Design the forearm link of a teaching robot, 500 a year. It bridges 195 mm between the mouths of two aluminium castings and bears on those mouths.

Both castings are Ø61.2 outside, stepped down to Ø59.2 over the last 10 mm before the mouth, where a silicone band covers the screws. Each mouth holds a Ø52 socket 10 mm deep. In each, eight radial M3 screws sit 5 mm from the mouth, the first half a pitch from a Ø2 dowel that stands 23.5 mm off-axis. Seen along the tube, the two dowels are on opposite sides. A cable band 7 mm wide, with a plug 18 mm wide, has to pass through during assembly. The bending moment is up to 72 N m, and the free end carries a tool that has to come back to the same spot, so stiffness matters more than strength. The robot works in a dry classroom.

The sockets decide most of this tube. A Ø51.96 spigot needs wall for M3 threads, so the bore is Ø42, which leaves 5 mm. As both ends are that narrow, a wider middle would be an undercut deep inside; I run the same bore right through and accept the weight, about 0.6 kg.

It is turned from thick-walled 6061-T6. The plain part is Ø56, and its 7 mm wall keeps 72 N m down to 6 MPa. At the spigots, less the eight threads, it is about 11 MPa.

Short collars widen the ends to Ø61.2, flush with the castings, and slope back to the tube at 45°. The spigots are 9.7 mm long, so they stop 0.3 mm short of the socket floors and the collars alone set the 195 mm. A Ø2 dowel is pressed into each spigot's end.

The part in FreeCAD (millimetres):

```python
"""Forearm tube."""

import math
import FreeCAD as App
import Part
from FreeCAD import Vector

FOREARM = 297  # J3 to J4
BRANCH_STEP = 0.4  # a branch is this much slimmer than its barrel
SLIP = 0.04  # play of spigots and pilots, on the diameter
DOWEL_ROOM = 0.8  # under a dowel's or pin's end

# the wrist joint, which both ends fit
WRIST_RADIUS = 31
WRIST_BRANCH = 43
WRIST_BAND = 10
# socket and spigot under the band
WRIST_SOCKET = 52
WRIST_HOLLOW = 42
WRIST_RADIAL = (8, 3)  # count, thread
WRIST_DOWEL = (2, 6)  # diameter, length

FORE_TUBE_D, FORE_COLLAR = 56, 2
TUBE_RELIEF = 0.3  # a tube seats on its collar alone: its spigot ends this far short of the socket's floor
BEND_REACH = 59
FORE_TUBE_LENGTH = FOREARM - BEND_REACH - WRIST_BRANCH


def outline(corners):
    """The points of a turned outline. A corner is (radius, z), or (radius, z, chamfer)."""
    points = []
    for k, (r, z, *size) in enumerate(corners):
        if not size:
            points.append(Vector(r, 0, z))
            continue
        corner = Vector(r, 0, z)
        for other in (corners[k - 1], corners[(k + 1) % len(corners)]):
            along = Vector(other[0], 0, other[1]) - corner
            points.append(corner + along * (size[0] / along.Length))
    return points


def spigot_holes():
    """Threads are drawn at their major diameter."""
    count, thread = WRIST_RADIAL
    wall = (WRIST_SOCKET - WRIST_HOLLOW) / 2
    mouth = (WRIST_SOCKET - SLIP) / 2 + 0.5
    tools = []
    for k in range(count):
        a = math.radians((k + 0.5) * 360 / count)
        out = Vector(math.cos(a), math.sin(a), 0)
        tools.append(Part.makeCylinder(thread / 2, wall + 1.5, out * mouth + Vector(0, 0, -WRIST_BAND / 2), -out))

    r = WRIST_DOWEL[0] / 2
    depth = WRIST_DOWEL[1] / 2 + DOWEL_ROOM
    dowel_radius = (WRIST_SOCKET + WRIST_HOLLOW) / 4
    end = TUBE_RELIEF - WRIST_BAND
    dowel_hole = Part.makeCylinder(r, depth + 0.5, Vector(dowel_radius, 0, end - 0.5))
    tip = Part.makeCone(r, 0, 0.6 * r, Vector(dowel_radius, 0, end + depth))
    tools.append(dowel_hole.fuse(tip))
    return tools


def tube_end(tube_d, collar):
    """An arm tube's outside from the spigot's end to the plain tube."""
    r, outer, tube = (WRIST_SOCKET - SLIP) / 2, WRIST_RADIUS - BRANCH_STEP, tube_d / 2
    step = outer - tube
    return [(r, TUBE_RELIEF - WRIST_BAND, 0.5), (r, 0), (outer, 0), (outer, collar - step / 2), (tube, collar + step / 2)]


def far_end(corners, length):
    return [(r, length - z, *edge) for r, z, *edge in reversed(corners)]


FORE_TUBE_END = App.Placement(Vector(0, 0, FORE_TUBE_LENGTH), App.Rotation(Vector(0, 1, 0), 180))


def fore_tube_outline():
    end = [(WRIST_HOLLOW / 2, TUBE_RELIEF - WRIST_BAND, 0.3), *tube_end(FORE_TUBE_D, FORE_COLLAR)]
    return end + far_end(end, FORE_TUBE_LENGTH)


def fore_tube_holes():
    holes = spigot_holes()
    return holes + [hole.transformed(FORE_TUBE_END.toMatrix()) for hole in holes]


def make_forearm_tube():
    points = outline(fore_tube_outline())
    half = Part.Face(Part.makePolygon(points + points[:1]))
    tube = half.revolve(Vector(0, 0, 0), Vector(0, 0, 1), 360)
    return tube.cut(fore_tube_holes())


result = make_forearm_tube()
Part.show(result)
```
